Two bands close the slot of our cylinder, and one piece on top of each end cap must hold both at whatever length they have been pulled to.

Datum: cap's inner face, on its top; x outward. The cap is 20 mm long and 52 mm wide, with M3 threads at x 10, 8 mm either side of the middle, for M3 × 10 screws. The barrel meets the cap at x 0, its top level with the cap's, and may carry the piece's inner edge.

- Inner band: lies in the cap below. An M3 dog-point screw at x 15.8 presses it down with 200 N.
- Outer strip: steel, 8 × 0.15 mm, arrives flat at the top face under a 60 N pull. It may be turned up from x 4.5 and is pinched by an M3 × 8 set screw.
- Both set screws run in square nuts, 5.5 × 1.8 mm.

The carriage stops at x -14.5, and load plates pass 13 mm above the cap. -20 to 80 °C, dust. Make 2,400 a year.

Nut pockets, a window and a sloping anvil in one small block call for moulding. I use glass-filled nylon, parted at the underside, with a core for the pockets. Steel nuts take the set screws, as threads in the plastic would creep.

The strip turns up over a 2 mm rounded edge and runs up a 45° anvil through an open window. The set screw, reached from the carriage side, pinches it there at any length, and the tail can be trimmed from above.

The band's 200 N pushes the block up at x 15.8. The block pivots on its inner edge at x -1.5, so the two fixing screws share 200 × 17.3 / 11.5 = 300 N, or 150 N each. Their heads bear on 4.3 mm of plastic and leave 5.7 mm of screw in the cap. The block is 21.5 × 24 × 7.5 mm, which sinks the heads. Hollows from below leave a 2 mm top wall.

The model, in build123d:

```python
"""Clamp block. Holds the ends of both bands: one set screw presses the band into the cap, one the strip onto the anvil, wherever each has been pulled to."""

from math import cos, radians, tan
from build123d import *

CAP_T = 20
DRAFT = 0.6
SLOPE = tan(radians(DRAFT))
M3_CLEAR = 3.4
M3_COUNTERBORE = 6
VOID_R = 1
STRIP_T = 0.15
STRIP_END_X = 4.5
STRIP_END_R = 2
BLOCK_L, BLOCK_W, BLOCK_H, BLOCK_DRAFT, BLOCK_R = 21.5, 24, 7.5, 2, 0.6
BLOCK_SCREW_X, BLOCK_SCREW_Y = 10, 8
BLOCK_SEAT_Z = 4.3
WINDOW_FROM, WINDOW_TO, WINDOW_W = 5, 11.8, 8.4
PRONG_L, PRONG_W, PRONG_DEPTH = 1.4, 1.8, 1.5
ANVIL_TOE_X = 6
DOG_X, DOG_HOLE = 15.8, 3.6
SET_Z, SET_SLOT_W = 3.2, 4
VENT_X, VENT_D = 2.6, 3
NUT_AF, NUT_T, NUT_PLAY, DOG_NUT_Z, SET_NUT_X = 5.5, 1.8, 0.15, 0.7, 1.6  # DIN 562
BLOCK_WALL, BLOCK_POCKET_L, BLOCK_POCKET_W, BLOCK_POCKET_XS = 2, 4.6, 5, (2.6, 16)
UP = (Align.CENTER, Align.CENTER, Align.MIN)
DOWN = (Align.CENTER, Align.CENTER, Align.MAX)


def both_sides(half):
    """An outline that is symmetric about its first coordinate."""
    return half + [(-a, b) for a, b in reversed(half) if a]


def strip_face_x(z, side):
    """On a clamp block, x of the turned-up strip's upper (-1) or lower (1) face at that height."""
    return STRIP_END_X + z + STRIP_T / 2 * (1 + side / cos(radians(45)))


def block_rooms():
    """What the clamp block's mould forms from above, and from below."""
    top, pocket = Plane.XY.offset(BLOCK_H), NUT_AF + 2 * NUT_PLAY
    with BuildPart(mode=Mode.PRIVATE) as above:
        for z in (0, BLOCK_H):
            with BuildSketch(Plane.XY.offset(z)):
                with Locations(((WINDOW_FROM + WINDOW_TO) / 2, 0)):
                    Rectangle(WINDOW_TO - WINDOW_FROM + 2 * z * SLOPE, WINDOW_W + 2 * z * SLOPE)
        loft(ruled=True)
        # The anvil, up which the strip runs out of the window
        with BuildSketch(Plane.XZ):
            toe_z = ANVIL_TOE_X - strip_face_x(0, 1)
            Polygon((ANVIL_TOE_X, 0), (CAP_T, 0), (CAP_T, BLOCK_H), (strip_face_x(BLOCK_H, 1), BLOCK_H), (ANVIL_TOE_X, toe_z), align=None)
        extrude(amount=WINDOW_W, both=True, mode=Mode.SUBTRACT)
        with BuildSketch(top):
            with Locations((WINDOW_TO, 0)):
                with GridLocations(0, WINDOW_W - PRONG_W, 1, 2):
                    Rectangle(2 * PRONG_L, PRONG_W)
        extrude(amount=-PRONG_DEPTH)
        with Locations([(BLOCK_SCREW_X, side * BLOCK_SCREW_Y, 0) for side in (-1, 1)]):
            Cylinder(M3_CLEAR / 2, BLOCK_H, align=UP)
            with Locations((0, 0, BLOCK_SEAT_Z)):
                Cone(M3_COUNTERBORE / 2 - 0.1, M3_COUNTERBORE / 2, BLOCK_H - BLOCK_SEAT_Z, align=UP)
        with Locations((DOG_X, 0, BLOCK_H)):
            Cylinder(DOG_HOLE / 2, BLOCK_H - DOG_NUT_Z - NUT_T, align=DOWN)
        with Locations((VENT_X, BLOCK_SCREW_Y, BLOCK_H)):
            Cylinder(VENT_D / 2, BLOCK_WALL, align=DOWN)
    with BuildPart(mode=Mode.PRIVATE) as below:
        with BuildSketch(top.offset(-BLOCK_WALL)):
            with Locations([(x, side * (BLOCK_W / 2 - BLOCK_WALL - BLOCK_POCKET_W / 2)) for x in BLOCK_POCKET_XS for side in (-1, 1)]):
                RectangleRounded(BLOCK_POCKET_L, BLOCK_POCKET_W, VOID_R)
        extrude(amount=BLOCK_WALL - BLOCK_H, taper=-1)
        with BuildSketch():
            with Locations((DOG_X, 0)):
                Rectangle(pocket, pocket)
        extrude(amount=DOG_NUT_Z + NUT_T, taper=DRAFT)
        with BuildSketch():
            with Locations((SET_NUT_X + (NUT_T + NUT_PLAY) / 2, 0)):
                Rectangle(NUT_T + 2 * NUT_PLAY, pocket)
        extrude(amount=SET_Z + NUT_AF / 2, taper=DRAFT)
        with BuildSketch(Plane.YZ.offset(CAP_T - BLOCK_L)):
            with Locations((0, SET_Z)):
                Circle(SET_SLOT_W / 2 - 0.05)
            Polygon(*both_sides([(SET_SLOT_W / 2, 0), (SET_SLOT_W / 2 - 0.05, SET_Z)]), align=None)
        extrude(amount=WINDOW_FROM + BLOCK_L - CAP_T)
        # The rounded edge that turns the strip up
        with BuildSketch(Plane.XZ):
            start = strip_face_x(0, -1) - STRIP_END_R * tan(radians(45 / 2))
            Polygon((start, 0), (WINDOW_FROM, 0), (WINDOW_FROM, STRIP_END_R), (start, STRIP_END_R), align=None)
            with Locations((start, STRIP_END_R)):
                Circle(STRIP_END_R, mode=Mode.SUBTRACT)
        extrude(amount=WINDOW_W / 2, both=True)
    return above.part, below.part


with BuildPart() as block:
    with BuildSketch():
        with Locations((CAP_T - BLOCK_L / 2, 0)):
            RectangleRounded(BLOCK_L, BLOCK_W, BLOCK_R)
    extrude(amount=BLOCK_H, taper=BLOCK_DRAFT)
    for room in block_rooms():
        add(room, mode=Mode.SUBTRACT)

result = block.part
```
